The rod of a linear actuator must slide but not turn, and this bush at the end of its aluminium guide tube sees to that. The stainless rod has twelve involute teeth of module 0.4 at 20°, 5.6 mm over the tips and 3.8 at the root, and it is greased. The tube is 14 mm outside and 9.8 inside, with four 3.7 mm cross holes centred 3.8 mm from its end, 52° either side of two opposite points. A 7.95 mm collar and a 9 mm clip on the rod, their facing sides 40 mm apart, strike the bush at the ends of a stroke that must be at least 31.8 mm. It carries 15 N sideways, 140 N mm of torque and up to 133 N from the collar, and may let the rod turn 2° at most. Make 3,000 a year.

Acetal slides well on greased stainless steel, and moulding it straight into the tube gives the inside spline and the fastening in one shot. Plastic fills the four cross holes as plugs: 133 N over their 43 mm² is 3.1 MPa in shear.

The length follows from the stops: 40 mm between collar and clip, less 8 mm of bush, leaves 32.0 mm of stroke. The outer face lies 0.5 mm inside the tube's end, and the 7.95 mm collar enters the 9.8 mm bore to meet it.

Each tooth flank has 0.03 mm of play, which lets the rod turn about 1.5°. The bore's major diameter is 5.8 mm, so the rod's tips run free and only the flanks carry torque. At the inner end the spline flares over 0.8 mm, to lead the rod's teeth in at assembly.

CAD program (build123d, mm):

```python
"""Spline bush. Moulded in the sleeve's nose; its four plugs fill the cross holes.

The inner end lies on z = 0 and the tube's end at z = 8.5. One plug points along +x, so the tube's two opposite points lie at -52 and 128 degrees.
"""

import math
from build123d import *

SLEEVE_D = 14
SLEEVE_BORE = 9.8
PLUG_D = 3.7
PLUG_DOWN = 3.8
PLUG_ANGLE = 52  # to each side of two opposite points on the tube
BUSH_DOWN = 0.5
BUSH_L, BUSH_MINOR, BUSH_MAJOR, SPLINE_PLAY = 8, 4.3, 5.8, 0.03
FLARE_L, FLARE_MINOR, FLARE_MAJOR, FLARE_PLAY = 0.8, 4.45, 6.2, 0.2  # the bush's mouth, where the rod enters
PLUG_ANGLES = [side + way * PLUG_ANGLE for side in (0, 180) for way in (1, -1)]
MODULE, SPLINE_TEETH, PRESSURE_ANGLE = 0.4, 12, 20
ON_FLOOR = (Align.CENTER, Align.CENTER, Align.MIN)


def tan(degrees):
    return math.tan(math.radians(degrees))


def polar(radius, degrees):
    return radius * math.cos(math.radians(degrees)), radius * math.sin(math.radians(degrees))


def plug_holes(z, turn=0):
    with BuildPart() as holes:
        with BuildSketch(*[Plane((0, 0, z), z_dir=(*polar(1, a + turn), 0)) for a in PLUG_ANGLES]):
            Circle(PLUG_D / 2)
        extrude(amount=SLEEVE_D)
    return holes.part


def spline_section(root_d, tip_d, play=0.0):
    """Involute teeth, one of them on +x, grown by play on each flank."""
    pitch_r = MODULE * SPLINE_TEETH / 2
    base_r = pitch_r * math.cos(math.radians(PRESSURE_ANGLE))

    def half_angle(r):
        roll = math.acos(min(base_r / r, 1))
        return 90 / SPLINE_TEETH + math.degrees(tan(PRESSURE_ANGLE) - math.radians(PRESSURE_ANGLE) - math.tan(roll) + roll + play / base_r)

    root, tip, step = root_d / 2, tip_d / 2, 360 / SPLINE_TEETH
    with BuildSketch() as section:
        with BuildLine():
            for a in [k * step for k in range(SPLINE_TEETH)]:
                for side in (-1, 1):
                    foot, *flank = [polar(r, a + side * half_angle(r)) for r in (root, base_r, (base_r + tip) / 2, tip)]
                    Line(foot, flank[0])
                    ThreePointArc(*flank)
                ThreePointArc(*[polar(tip, a + side * half_angle(tip)) for side in (-1, 0, 1)])
                ThreePointArc(polar(root, a + half_angle(root)), polar(root, a + step / 2), polar(root, a + step - half_angle(root)))
        make_face()
    return section.sketch


def bush_bore():
    """The inside spline, flared where the rod enters."""
    mouth, throat = spline_section(FLARE_MINOR, FLARE_MAJOR, FLARE_PLAY).face(), Pos(0, 0, FLARE_L) * spline_section(BUSH_MINOR, BUSH_MAJOR, SPLINE_PLAY).face()
    with BuildPart() as bore:
        loft([mouth, throat], ruled=True)
        extrude(throat, amount=BUSH_L - FLARE_L, dir=(0, 0, 1))
    return bore.part


with BuildPart() as bush:
    add(plug_holes(BUSH_L + BUSH_DOWN - PLUG_DOWN, -PLUG_ANGLE))
    Cylinder(SLEEVE_D / 2, BUSH_L, align=ON_FLOOR, mode=Mode.INTERSECT)
    Cylinder(SLEEVE_BORE / 2, BUSH_L, align=ON_FLOOR)
    add(bush_bore(), mode=Mode.SUBTRACT)

result = bush.part
```
